- Keeps dust and splashes (IP54) out of a robot joint, between the metal housing and its plastic lid.
- Datum: the housing's axis. The housing is a tube, 109 mm inside and 117 mm outside, cut off on a plane tilted 19° from square. The gasket lies on that slanted face.
- The lid's skirt surrounds it with a bore of 116.6 mm, measured square to the axis.
- Screws pull the lid onto posts inside the housing, not onto this seal. The gap left for the gasket is 2 mm, and varies with the height of casting and moulding.
- No motion. The lid comes off for service and goes back on.
- 18,000 a year.

Because the posts fix the lid's height, the seal has to follow whatever gap is left. A soft closed-cell EPDM foam does that with little force on a plastic lid. I make it 3 mm thick, squeezed by a third to 2 mm, so some pressure remains if the gap grows.

A tube cut at 19° has an oval face. The outline is therefore an ellipse, 115.8 mm one way and 115.8 / cos 19° = 122.5 mm the other. A round ring would miss the face by 3.3 mm at each end, most of the band's width.

The outside is cut 0.4 mm smaller all round than the skirt's bore, so the gasket drops in without buckling. The play is least at the oval's two ends, where the skirt's wall leans 19° to the gasket's edge: over the skirt's 1.5 mm of depth that takes 1.5 × tan 19° / 2 = 0.26 mm, and about 0.15 mm is left. The inside reaches 0.8 mm past the housing's wall, which makes the band 4.2 mm wide at its narrowest. It is flat and has no holes, so a steel-rule die cuts it from sheet in one stroke.

The model, in CadQuery:

```python
"""Large gasket, unsqueezed and flat on XY: z is square to the housing's slanted face, 19° off the housing's axis, and x runs along the slope."""

from math import cos, radians
import cadquery as cq

r = 58.5
rim_slope = 19
wall_r = 54.5
GASKET = 3

outer = r - 0.6
inner = wall_r - 0.8
stretch = 1 / cos(radians(rim_slope))

result = (
    cq.Workplane("XY")
    .ellipse(outer * stretch, outer)
    .ellipse(inner * stretch, inner)
    .extrude(GASKET)  # squeezed by a third
)
```
